Background: a stove door is drawn onto its rope seal by a finger that swings behind a catch. This spindle carries the finger inside and the handle outside.

Datum: the outer face of the door's boss, on the spindle's axis.

- The boss has a reamed 10 mm bore, 36.5 mm long.
- Inside, the finger is a grooved pin, 8 × 40 mm. It lies crosswise 62 mm in from the datum and must reach a catch that spans 18 to 36 mm from the axis.
- Outside, the handle has a 10 mm blind bore ending 32.5 mm out. Its set screw lies parallel to the finger, has a 5.5 mm dog point, 24 mm out, and stops 2 mm from the axis.
- A spring under the handle pulls the spindle outward with up to 102 N. About 1.5 mm of end play is wanted.
- A hard push on the handle puts 13 N·m through the spindle.
- The inner end sees the fire. 3,000 a year.

Everything here is round and on one axis, so I turn it from free-cutting steel bar, cross-drill it twice and blacken it.

The shank is 9.9 mm in the 10 mm bore and 69 mm long, which stops 1.5 mm short of the handle's blind end. At 13 N·m its full section sees 13,000 / 190 = 68 MPa in torsion.

The head is 16 mm across and 32 long. It is larger than the shank for two reasons: its shoulder takes the outward pull, and it leaves 4 mm of steel on each side of the 8 mm finger hole. The hole is 24 mm from the shoulder, which puts the shoulder 1.5 mm clear of the boss as end play.

For the handle I drill a seat 5.6 mm wide and 2.95 deep, 62 mm from the shoulder. The dog stands in it, so torque and pull go through solid metal.

The part in CadQuery (millimetres):

```python
"""Latch bolt. The head carries the finger; the set screw's dog point stands in a seat in the shank, and takes both torque and the rope's pull.

The origin is the head's shoulder, 38 mm in from the datum, and +Z points inward. The _Y values are on the stove's own scale, where the datum lies at -218."""

import cadquery as cq

HANDLE_Y = -238
FINGER_Y = -156
FINGER_D = 8
SPINDLE_D = 9.9
SPINDLE_L = 69
SPINDLE_HEAD = 16
HEAD_L = 32
HEAD_Y = -180
DOG_D = 5.5
DOG_TIP = 2
DOG_Z = 4

SEAT_D = DOG_D + 0.1

finger_hole = (
    cq.Workplane("YZ", origin=(0, 0, FINGER_Y - HEAD_Y))
    .circle(FINGER_D / 2)
    .extrude(SPINDLE_HEAD, both=True)
)

# the seat, with the drill's point at its bottom
dog_seat = (
    cq.Workplane("XY", origin=(0, 0, HANDLE_Y - DOG_Z - HEAD_Y))
    .polyline([
        (DOG_TIP - 0.3 * SEAT_D, 0),
        (DOG_TIP, SEAT_D / 2),
        (SPINDLE_D / 2, SEAT_D / 2),
        (SPINDLE_D / 2, 0),
    ])
    .close()
    .revolve(360, (0, 0, 0), (1, 0, 0))
)

shank = cq.Workplane("XY").circle(SPINDLE_D / 2).extrude(-SPINDLE_L)

bolt = (
    cq.Workplane("XY")
    .circle(SPINDLE_HEAD / 2)
    .extrude(HEAD_L)
    .union(shank)
    .edges("<Z or >Z")
    .chamfer(0.5)
    .cut(finger_hole)
    .cut(dog_seat)
)

result = bolt
```
